When a robot joint loses power, this part must rise 2 mm and block a six-armed star on the motor shaft. Take the fixed shield's top face as zero: a 4 mm bush, 6 mm deep and flush with that face, guides the part 22 mm from the shaft's axis, and the star is 40 mm across and 1.5 mm thick with its underside at +2 mm. A coil spring 2.3 mm across and 11 mm long when free stands on the bush's floor and lifts the part, and it may be squeezed to 6 mm, where it presses with 0.74 N; a solenoid's 2.5 mm rod stops its rise at 2 mm and presses the part down again from above. The star strikes it sideways with about 41 N, thousands of times, and 18,000 are needed a year.

The star's tips end 20 mm from the shaft's axis, just where a 4 mm stem at 22 mm begins, so the stem alone would miss them. A head 7.5 mm across reaches 1.75 mm into the star. It is 1.5 mm high: lowered, it rests on the shield 0.5 mm below the star, and raised by 2 mm it meets the star's full thickness.

The stem is 3.96 mm across and 5.9 mm long, so 3.9 mm stays in the bush when raised. A 2.5 mm bore runs up to the head and houses the spring, which gets its 6 mm there.

The blow lands 2.75 mm above the bush. The hollow stem bends with 41 × 2.75 / 5.1 = 22 MPa.

It is turned and drilled from 42CrMo4 bar, hardened to 50 HRC against the blows, and ground on the stem so that it slides freely.

The part in CadQuery (millimetres):

```python
"""Brake pin."""

import cadquery as cq

SLIP = 0.04  # play in the bush, off the stem's diameter
PIN_D = 4.0
PIN_HEAD = (7.5, 1.5)
PIN_HOLLOW = 2.5
PIN_BUSH = (5.5, 6.0)


def brake_pin():
    """Released, the head rests on the end shield (z = 0); without power the spring inside lifts it between the star's arms."""
    (across, high), tip = PIN_HEAD, 0.1 - PIN_BUSH[1]
    head = cq.Workplane("XY").circle(across / 2).extrude(high).faces(">Z").edges().chamfer(0.2)
    stem = cq.Workplane("XY").circle((PIN_D - SLIP) / 2).extrude(tip).faces("<Z").edges().chamfer(0.2)
    hollow = cq.Workplane("XY").circle(PIN_HOLLOW / 2).extrude(tip)
    return head.union(stem).cut(hollow)


result = brake_pin()
```
